Two sprung contacts take 100 A from the swinging fuse carrier of an outdoor cutout, 50 A each. At 30,000 cutouts a year that makes 60,000.

Datum is the carrier's pivot axis and the hinge's middle plane. Each contact is centred 17.5 mm to one side, and the hinge wall stands at 24 mm. It is fixed under a copper terminal strip, whose underside is 37 mm above the pivot, by two M4 screws 32 and 43 mm behind it.

As the carrier closes, a rounded cam on it, 14.3 mm wide and reaching from 8.7 to 23 mm from the middle plane, wipes the contact and pushes it back about 2 mm. The cam's rearmost point then lies 13.5 mm behind the pivot and 10 mm above it. Contact force should be about 70 N, an estimate to be tested. A steel spring leaf 0.8 mm thick nests behind the contact, under the same screws, and supplies part of it.

Expect grease, frost and years without movement.

Current and spring force meet in one small strip, so the material decides the design. If the contact had to carry all 70 N itself, the bending at its corner would be 70 N x 26 mm = 1.8 N·m. On 11 x 1.5 mm (4.1 mm³) that is about 445 MPa. Soft copper would take a set; mill-hardened beryllium copper yields at about 700 MPa.

The section also suits the current: 50 A / 16.5 mm² = 3.0 A/mm². The 11 mm width stays on the cam and clears the hinge wall by 1 mm.

The shape is an L. The flat arm lies under the terminal strip, with two 4.5 mm holes that also stop it from turning. The leg hangs down to 4 mm above the pivot, 6 mm past the cam's pressing point, so the cam always meets a flat face. The corner has a 5.7 mm inside radius, which hard strip can take and in which the steel leaf nests.

It is drawn pressed back. The progressive die sets the leg 4.5° further forward, about 2 mm at the cam. Silver plating follows.

The model, in CadQuery:

```python
"""Hinge contact.

The origin is on the pivot axis, in the contact's own middle plane,
17.5 mm from the hinge's. X points forward and Z up.
"""

import cadquery as cq

SCREW_HOLE = 4.5
HINGE_TOP = 48
HINGE_DECK = 9.5
DECK_Z = HINGE_TOP - HINGE_DECK
CAM_R = 6
CAM_THROW = 7.5
CONTACT_T = 1.5
CONTACT_W = 11
CONTACT_R = 5.7
CONTACT_END = -49
CONTACT_TIP = 4
CONTACT_CORNER = 1.5
CONTACT_FACE = -CAM_R - CAM_THROW
SCREWS_X = (-32, -43)
STRIP_T = 1.5
CONTACT_Z = DECK_Z - STRIP_T

# Centre of the bend
bend_x = CONTACT_FACE - CONTACT_T - CONTACT_R
bend_z = CONTACT_Z - CONTACT_T - CONTACT_R

leaf = (
    cq.Workplane("XZ")
    .moveTo(CONTACT_END, CONTACT_Z)
    .lineTo(bend_x, CONTACT_Z)
    .tangentArcPoint((CONTACT_FACE, bend_z), relative=False)
    .lineTo(CONTACT_FACE, CONTACT_TIP)
    .lineTo(CONTACT_FACE - CONTACT_T, CONTACT_TIP)
    .lineTo(CONTACT_FACE - CONTACT_T, bend_z)
    .tangentArcPoint((bend_x, CONTACT_Z - CONTACT_T), relative=False)
    .lineTo(CONTACT_END, CONTACT_Z - CONTACT_T)
    .close()
    .extrude(CONTACT_W / 2, both=True)
)

# Rounded corners at the two ends of the strip
leaf = leaf.edges("(|Z and <X) or (|X and <Z)").fillet(CONTACT_CORNER)

leaf = (
    leaf.faces(">Z")
    .workplane(origin=(0, 0, CONTACT_Z))
    .pushPoints([(x, 0) for x in SCREWS_X])
    .hole(SCREW_HOLE)
)

result = leaf
```
